Two battery packs stand side by side in a low steel tray inside a mobile robot. Together they measure 200 × 110 mm and weigh 6.2 kg. They must not rattle or rub, yet have to lift out by hand.

The tray has walls 25 mm high on three sides, measured from its floor: one along the packs' 200 mm side, and one at each end, where about 113 mm of wall is available. The gap between the packs and these walls is 3.5 mm everywhere. On the fourth side the packs stand directly against a taller steel wall, with no gap. Design one pad that fills this gap on any of the three walls, 600 a year. A strap holds the packs down. Allow for a jolt of 1 g towards any wall. The place is dry and indoors.

A soft pad, squeezed when the packs go in, takes up the gap and the packs' own tolerance. I choose 5 mm foam. In the 3.5 mm gap it is compressed by 30 %, enough to stay tight and still let a pack slide up.

The end walls are the short ones, so they set the length: 100 mm fits all three places. A width of 20 mm, centred on the 25 mm wall, leaves 2.5 mm above and below. But the loose pad is 1.5 mm thicker than the gap, so a square upper edge would stand that far into the way of a descending pack, which could catch it and peel it off. The upper long edge therefore has a 3 mm bevel at 45° on the pack's side: that leaves 2 mm of foam at the edge, 1.5 mm clear of the pack. The corners are rounded to 3 mm, because sharp ones peel first.

With the bevel about 1,850 mm² of the pad touch the pack. In a 1 g jolt 61 N presses on them, or 0.03 MPa. How far the foam gives under that remains to be tried.

The pads are laser-cut from sheet, which needs no die, bevelled with a knife along a guide, and bonded to the steel with the bevel up.

CAD program (FreeCAD, mm):

```python
"""Battery liner."""

import FreeCAD as App
import Part
from FreeCAD import Vector

BATTERY_LINER = (100, 20, 5)
LINER_BEVEL = 3  # on the upper edge, so that a descending pack doesn't catch it

length, width, thickness = BATTERY_LINER

foam = Part.makeBox(length, width, thickness, Vector(-length / 2, -width / 2, 0))
foam = foam.makeFillet(3, [e for e in foam.Edges if abs(e.Length - thickness) < 1e-6])

# y is up, and z points from the wall to the pack
x = -length / 2 - 1
bevel = Part.Face(Part.makePolygon([
    Vector(x, width / 2 + 1, thickness - LINER_BEVEL - 1),
    Vector(x, width / 2 + 1, thickness + 1),
    Vector(x, width / 2 - LINER_BEVEL - 1, thickness + 1),
    Vector(x, width / 2 + 1, thickness - LINER_BEVEL - 1),
])).extrude(Vector(length + 2, 0, 0))
foam = foam.cut(bevel)

result = foam
Part.show(result)
```
